- 20,000 a year, for a pipe wrench: a thumb turns this nut to open and close the moving jaw, often in wet gloves.
- Datum: the nut's centre, on the shank's axis.
- Shank: flat, 14 mm thick, with a right-hand trapezoidal thread on its two narrow edges only. 30 mm outside, 5 mm pitch, 2.5 mm deep, 30° included angle, groove 2 mm wide at the root.
- Gap in the aluminium housing: 25 mm along the axis, floor 22 mm from the axis. The housing's sides are 16.5 mm from the axis.
- The shank rocks 2.5° each way in the housing, about a point on its axis 18.5 mm from the datum, and the nut tilts with it. The end of the gap that takes the thrust leans 2.5° too, from 8 mm beyond the axis outward, so that the nut lies flat on it at full bite. The other end stops about 9 mm short of the axis.
- The whole head must enter a 45 mm space.
- Thrust: up to 24 kN along the axis, against one end face.
- It must run freely with grit about, and the shank has to start into it easily by hand.

A diameter of 38 mm stands 2.5 mm proud of each side of the housing, enough for a thumb, and stays inside the 45 mm space. It also clears the gap's floor by 3 mm, and still by 1.7 mm when the shank rocks. The width is 23 mm, which leaves 2 mm of end play in all. At full bite the nut's tilt takes about 1 mm of that, and less at full rock the other way, so it still turns, but a wider nut would soon jam.

Less the 1.5 mm bore chamfers, that gives four turns of thread. Only the shank's edges engage, about 66 mm² a turn, so 24 kN shared evenly is about 90 MPa. C45 hardened to about 36 HRC carries that.

The nut is turned from bar, knurled, bored and threaded in one chucking, then faced, hardened and blackened. The thread has 0.5 mm of play on the diameter for grit and for movement in hardening, and the chamfers lead the shank in.

Two knurled bands give grip. The shallow groove between them is 0.8 mm deep and leaves about 3 mm of wall over the thread.

The part in CadQuery (millimetres):

```python
"""Nut."""

from math import radians, sqrt, tan
import cadquery as cq

THREAD_D, PITCH, THREAD_DEPTH, THREAD_ANGLE, THREAD_ROOT = 30, 5, 2.5, 30, 2
THREAD_PLAY = 0.5  # on the diameter
NUT_D = 38
NUT_W = 23
NUT_CHAMFER = 0.8
BORE_CHAMFER = 1.5
NUT_BORE = THREAD_D - 2 * THREAD_DEPTH + THREAD_PLAY
COVE_R, COVE_DEPTH = 3, 0.8
BAND_W, KNURL_COUNT, KNURL_ROWS = 8.5, 50, 4
KNURL_RELIEF = 0.08  # the knurl is rolled 0.4 deep, and drawn in low relief


def thread_groove(root_r, mouth_r):
    """One turn of the thread's groove about X, starting on +Z."""
    flare = THREAD_ROOT / 2 + abs(mouth_r - root_r) * tan(radians(THREAD_ANGLE / 2))
    helix = cq.Workplane(obj=cq.Wire.makeHelix(PITCH, PITCH, root_r))
    groove = (
        cq.Workplane("XZ")
        .polyline([(root_r, -THREAD_ROOT / 2), (mouth_r, -flare), (mouth_r, flare), (root_r, THREAD_ROOT / 2)])
        .close()
        .sweep(helix, isFrenet=True)
    )
    return groove.val().moved(cq.Plane((0, 0, 0), xDir=(0, 0, 1), normal=(1, 0, 0)).location)


def is_band(face):
    """Whether a face is one of the two cylinders that carry the knurl."""
    return face.geomType() == "CYLINDER" and face.BoundingBox().zmax > THREAD_D / 2 + 2


step, across = BAND_W / (KNURL_ROWS + 1), NUT_D / 2 * radians(180 / KNURL_COUNT)
diamond = (  # one point of the knurl
    cq.Workplane("XY", origin=(0, 0, NUT_D / 2))
    .polyline([(step, 0), (0, across), (-step, 0), (0, -across)])
    .close()
    .offset2D(-0.2)
    .extrude(-0.3)
    .val()
)

band_r = NUT_D / 2 - KNURL_RELIEF
cove_x = sqrt(COVE_R**2 - (COVE_R - COVE_DEPTH + KNURL_RELIEF) ** 2)
band_x = NUT_W / 2 - NUT_CHAMFER + KNURL_RELIEF
blank = (
    cq.Workplane("XY")
    .moveTo(-NUT_W / 2 + BORE_CHAMFER, NUT_BORE / 2)
    .lineTo(NUT_W / 2 - BORE_CHAMFER, NUT_BORE / 2)
    .lineTo(NUT_W / 2, NUT_BORE / 2 + BORE_CHAMFER)
    .lineTo(NUT_W / 2, NUT_D / 2 - NUT_CHAMFER)
    .lineTo(band_x, band_r)
    .lineTo(cove_x, band_r)
    .threePointArc((0, NUT_D / 2 - COVE_DEPTH), (-cove_x, band_r))
    .lineTo(-band_x, band_r)
    .lineTo(-NUT_W / 2, NUT_D / 2 - NUT_CHAMFER)
    .lineTo(-NUT_W / 2, NUT_BORE / 2 + BORE_CHAMFER)
    .close()
    .revolve(360, (0, 0, 0), (1, 0, 0))
)

groove = thread_groove((THREAD_D + THREAD_PLAY) / 2, NUT_BORE / 2 - 0.5)
thread = cq.Workplane("XY").newObject(
    [groove.moved(cq.Location((PITCH * (i - 3.5), 0, 0))) for i in range(7)]
)
threaded = blank.cut(thread)

knurl = cq.Workplane("XY").newObject(
    [
        diamond.moved(
            cq.Location(
                (side * (NUT_W / 2 - NUT_CHAMFER - row * step), 0, 0),
                (1, 0, 0),
                360 * (k + row / 2) / KNURL_COUNT,
            )
        )
        for side in (-1, 1)
        for row in range(1, KNURL_ROWS + 1)
        for k in range(KNURL_COUNT)
    ]
)
knurled = blank.union(knurl, clean=False)

# the knurled bands close the threaded body
body_faces = threaded.faces().filter(lambda f: not is_band(f)).vals()
band_faces = (
    knurled.faces()
    .filter(lambda f: is_band(f) or (f.geomType() == "PLANE" and abs(f.Center().x) < band_x))
    .vals()
)
nut = cq.Solid.makeSolid(cq.Shell.makeShell(body_faces + band_faces))

result = cq.Workplane(obj=nut)
```
